To stop a reversing robot before a hole in the floor, a time-of-flight sensor looks backward from under its base plate, whose underside is 100 mm above the floor. We need the holder for that sensor, 400 a year: the sensor measures 32 x 16 x 12 mm, weighs 15 g and has two M3 threads 20 mm apart in its back, and its beam must dip 18° below level to meet the floor about 250 mm behind it. A castor wheel swings underneath with its top 65 mm above the floor, and the room is dry and indoors.

With 15 g to carry, stiffness is no issue; what counts is the angle. One strip of 1.52 mm galvanised sheet, as wide as the sensor, does it with a single bend. The foot lies flat against the plate and the leg hangs down, leaning 18° back under the foot, so its outer face aims the beam.

The leg is 23 mm long and ends about 24 mm below the plate. The sensor's lowest corner comes about 26 mm down, which leaves 9 mm above the castor wheel.

Two 4.5 mm holes, 18 mm apart, take M4 screws from below. They sit 17 mm from the bend, because the leg leans towards them: its lower edge still stays 10 mm from the screw axes, enough for a key. The sensor's screws go through two 3.4 mm holes from the inside. The zinc needs no paint indoors, and tumbling takes off the cut edges.

CAD program (build123d, mm):

```python
"""Drop bracket. y is up, from the plate's underside; forward (x) is the way the sensor looks, the robot's backward."""

import math
from functools import cache
from build123d import *

def sin(angle):
    return math.sin(math.radians(angle))


def cos(angle):
    return math.cos(math.radians(angle))


def pair(*points):
    """Each point on the right, then on the left."""
    return [(x, side * y) for side in (-1, 1) for x, y in points]


CLEAR = {1.6: 1.8, 3: 3.4, 4: 4.5, 5: 5.5, 6: 6.6, 8: 8.4, 10: 10.5}
SHEET = 1.52
DROP_DIP = 18
DROP_SENSOR = (32, 16, 12)
DROP_LEG = 13.5
DROP_PATH = [(-24, -SHEET), (0, -SHEET, 2), (-23 * sin(DROP_DIP), -SHEET - 23 * cos(DROP_DIP))]
DROP_FOOT_HOLES, DROP_TAPS = pair((-17, 9)), ((-10, 0), (10, 0))
UP = (0, 0, 1)
FORE = (1, 0, 0)
LEFT = (0, 1, 0)
HANGING = (Align.CENTER, Align.CENTER, Align.MAX)


def on(point, out=UP, x=None):
    """A place on a face, with its z axis pointing out of the work."""
    return Location(Plane(point, x_dir=x or (FORE if abs(out[0]) < 0.9 else LEFT), z_dir=out))


def spots(points, z=0, out=UP):
    return [on((x, y, z), out) for x, y in points]


def within(frame, places):
    return [frame * place for place in places]


def outline(corners):
    """A polygon; a corner's third number is its radius."""
    with BuildSketch() as shape:
        Polygon(*[corner[:2] for corner in corners], align=None)
        for x, y, *radius in corners:
            if radius and radius[0] > 0:
                fillet(shape.vertices().sort_by_distance((x, y, 0))[0], radius[0])
    return shape.sketch


def beside(path, gap):
    """The same path, gap to its left."""
    ways = [(Vector(b[:2]) - Vector(a[:2])).normalized() for a, b in zip(path, path[1:])]
    corners = []
    for (x, y, *radius), a, b in zip(path, [ways[0], *ways], [*ways, ways[-1]]):
        step = (a + b) * (gap / (1 + a.dot(b)))
        corners.append((x - step.Y, y + step.X, *[r - math.copysign(1, a.cross(b).Z) * gap for r in radius]))
    return corners


def band(path, near, far, end_r=0):
    """A strip along a path, from near to far on its left: the section of a bent sheet."""
    return outline([(*corner, end_r)[:3] for corner in beside(path, near) + beside(path, far)[::-1]])


def drilled(diameter, places, depth):
    with Locations(*places):
        Cylinder(diameter / 2, depth, align=HANGING, mode=Mode.SUBTRACT)


SIDE = Location(Plane.XZ)  # x forward, y up, z to the right
DROP_FACE = on((0, 0, -SHEET), (cos(DROP_DIP), 0, -sin(DROP_DIP)), LEFT) * Pos(0, -DROP_LEG, SHEET)


@cache
def make_drop_bracket():
    with BuildPart() as bracket:
        extrude(band(DROP_PATH, 0, SHEET), DROP_SENSOR[0] / 2, both=True)
        drilled(CLEAR[4], [on((x, 0, y), LEFT) for x, y in DROP_FOOT_HOLES], SHEET)
        drilled(CLEAR[3], within(SIDE.inverse() * DROP_FACE, spots(DROP_TAPS)), SHEET)
    return bracket.part


result = make_drop_bracket()
```
